This stand holds a desk robot hand and houses its controller; 200 a year. Measure from the foot's centre on the desk; the palm faces −y, angles run from +x.

- Hand: flat underside at z 34.5, with a Ø28 bore 3 deep and a slot for a Ø2.5 peg at (0, −19). It takes 2.5 × 8 screws on R20 at −12°, 135° and 214°, driven from below with the board in place. It must fit one way only.
- Board: Ø52.6, top at z 10.6, screws on R22.8 at −33°, 102°, 172° and 247°.
- Plugs, both heading 22°: USB-C grip 12.4 × 6.5 from (23.2, 9.4), z 12.3; barrel grip Ø11 from (12.5, 19.3), z 17.1.
- A flat lead, 12.4 wide, rises from a 22.4 × 4.9 socket at (−3.4, 3.1), turned 22°, and leaves at the back.

The hand and stand weigh 465 g and hold 300 g, 60 mm ahead. Foot: 90 at most.

The loads are small, so what matters is room inside and a foot that doesn't tip. I print it in PLA, upright on its flange, with supports under the ceiling.

The Ø80 flange puts its edge 40 mm out. A held load then tips with 300 × 20 = 6,000 g mm, against about 465 × 40 = 18,600.

A Ø60 column with 3 mm walls leaves Ø54 for the board, which hangs from four posts under the ceiling. The roof is 8 mm thick. Counterbores from below leave 3 mm under the screw heads, so 5 mm of each screw reaches the hand.

A Ø27.6 spigot, 2 mm high, centres the hand. The peg and the uneven screw angles allow one position only. Two windows in the wall let the plug grips in. A slot widens the roof's Ø24 bore to pass the lead's plug, and a groove 14 × 1.8 takes the lead out under the hand.

CAD program (CadQuery, mm):

```python
"""Stand."""

import math
import cadquery as cq

PILOT_D = 2.0
CLEAR_D = 2.9
HEAD_ROOM_D = 5.4
SCREW_GRIP, PILOT_DEPTH = 3, 6.5  # plastic under the head of a 2.5 x 8, and the hole behind it
LEAD_IN = 0.3
PEG_D = 2.5
PEG_H = 2
FLANGE_D, FLANGE_T, COLUMN_D, STAND_H, STAND_EDGE_R = 80, 5, 60, 34.5, 4.5
STAND_WALL, STAND_ROOF, STAND_BORE_D, SPIGOT_H, STAND_SCREW_R = 3, 8, 24, 2, 20
STAND_SCREW_ANGLES, STAND_PEG = (-12, 135, 214), (0, -19)  # from +x; the hand fits the stand one way only
FEED_WAY_X, FEED_WAY = -3, (14, 1.8)  # groove for the feed lead in the stand's top, out to the back
WRIST_BORE_D = 28
BOARD_T = 1.6
PLUG_PITCH = 2.5
FEED_POLES = ("GND", "GND", "GND", "BUS", "+5V", "+5V", "+5V", "PULSE")
CONTROLLER_FLAT = 25
CONTROLLER_Z = 9
CONTROLLER_ANGLE = 22
CONTROLLER_SCREW_R = 22.8
CONTROLLER_SCREW_ANGLES = (-55, 80, 150, 225)
CONTROLLER_SOCKET = (-2, 4.2)
USB_SLOT, USB_AXIS_H = (13, 7.4), 1.65  # takes a USB-C plug's grip, 12.35 x 6.5
JACK_MOUTH, JACK_AXIS_H, JACK_WINDOW = (18.8, 13.2), 6.5, (11.5, 13.5)  # takes a 5.5 x 2.1 barrel plug's grip of 11
SOCKET_END = 2.45
SOCKET_W = 4.9


def polar(r, angle):
    """x, y of a point at that angle from y toward x."""
    return r * math.sin(math.radians(angle)), r * math.cos(math.radians(angle))


def round_about(r, angles):
    """x, y of points on a circle, at those angles from x."""
    return [polar(r, 90 - angle) for angle in angles]


def rounds(plane, points, d, amount):
    """Round holes, or bosses, from a plane along its normal."""
    return cq.Workplane(plane).pushPoints(points).circle(d / 2).extrude(amount)


def spokes(r, angles):
    """Places on a circle, at those angles from x, each turned to face outward."""
    return [cq.Location((0, 0, 0), (0, 0, 1), angle) * cq.Location((r, 0, 0)) for angle in angles]


STAND_SCREWS = round_about(STAND_SCREW_R, STAND_SCREW_ANGLES)
CONTROLLER_SCREWS = round_about(CONTROLLER_SCREW_R, CONTROLLER_SCREW_ANGLES)


def pin_span(poles):
    return (len(poles) - 1) * PLUG_PITCH


inner, ceiling, spigot = COLUMN_D / 2 - STAND_WALL, STAND_H - STAND_ROOF, WRIST_BORE_D / 2 - 0.2
edge, bevel = 0.4, 2  # chamfers of the outer corners and under the roof
stand = (
    cq.Workplane("XZ")
    .moveTo(inner + edge, 0)
    .lineTo(FLANGE_D / 2 - edge, 0)
    .lineTo(FLANGE_D / 2, edge)
    .lineTo(FLANGE_D / 2, FLANGE_T - edge)
    .lineTo(FLANGE_D / 2 - edge, FLANGE_T)
    .lineTo(COLUMN_D / 2, FLANGE_T)
    .lineTo(COLUMN_D / 2, STAND_H - STAND_EDGE_R)
    .tangentArcPoint((COLUMN_D / 2 - STAND_EDGE_R, STAND_H), relative=False)
    .lineTo(spigot, STAND_H)
    .lineTo(spigot, STAND_H + SPIGOT_H - edge)
    .lineTo(spigot - edge, STAND_H + SPIGOT_H)
    .lineTo(STAND_BORE_D / 2, STAND_H + SPIGOT_H)
    .lineTo(STAND_BORE_D / 2, ceiling + bevel)
    .lineTo(STAND_BORE_D / 2 + bevel, ceiling)
    .lineTo(inner - bevel, ceiling)
    .lineTo(inner, ceiling - bevel)
    .lineTo(inner, edge)
    .close()
    .revolve(360, (0, 0), (0, 1))
)

# posts for the controller
board_top = cq.Plane.XY(origin=(0, 0, CONTROLLER_Z + BOARD_T)).rotated((0, 0, CONTROLLER_ANGLE))
post_h = ceiling - CONTROLLER_Z - BOARD_T
posts = (
    cq.Workplane(board_top)
    .pushPoints(spokes(CONTROLLER_SCREW_R + 1, CONTROLLER_SCREW_ANGLES))
    .slot2D(2 + 5.6, 5.6)
    .extrude(post_h)
)
webs = (
    cq.Workplane(board_top)
    .pushPoints(spokes(inner, CONTROLLER_SCREW_ANGLES))
    .rect(3, 5.6)
    .extrude(post_h - 0.5)
)
stand = stand.union(posts).union(webs)

roof = cq.Plane.XY(origin=(0, 0, ceiling))
stand = (
    stand.cut(rounds(board_top, CONTROLLER_SCREWS, PILOT_D, PILOT_DEPTH + 1))
    .cut(rounds(roof, STAND_SCREWS, CLEAR_D, STAND_ROOF))
    .cut(rounds(roof, STAND_SCREWS, HEAD_ROOM_D + 0.6, STAND_ROOF - SCREW_GRIP))
)

for mouth, axis_h, window in (((CONTROLLER_FLAT, 0), USB_AXIS_H, USB_SLOT), (JACK_MOUTH, JACK_AXIS_H, JACK_WINDOW)):  # for the two plugs
    opening = (
        cq.Workplane("YZ", origin=(*mouth, CONTROLLER_Z + BOARD_T + axis_h))
        .rect(*window)
        .extrude(COLUMN_D / 2)
        .edges("|X")
        .fillet(1.5)
        .rotate((0, 0, 0), (0, 0, 1), CONTROLLER_ANGLE)
    )
    stand = stand.cut(opening)

# the feed's plug goes in from above
plug_way = (
    cq.Workplane(board_top)
    .moveTo(*CONTROLLER_SOCKET)
    .rect(pin_span(FEED_POLES) + 2 * SOCKET_END + 2, SOCKET_W + 2)
    .extrude(STAND_H)
    .edges("|Z")
    .fillet(1.5)
)
feed_way = cq.Workplane("XY", origin=(FEED_WAY_X, 0, STAND_H - FEED_WAY[1])).box(
    FEED_WAY[0], COLUMN_D / 2, STAND_ROOF, centered=(True, False, False)
)
stand = stand.cut(plug_way).cut(feed_way)

peg = (
    cq.Workplane("XY", origin=(*STAND_PEG, STAND_H))
    .circle(PEG_D / 2)
    .extrude(PEG_H)
    .faces(">Z")
    .edges()
    .chamfer(LEAD_IN + 0.1)
)
result = stand.union(peg)
```
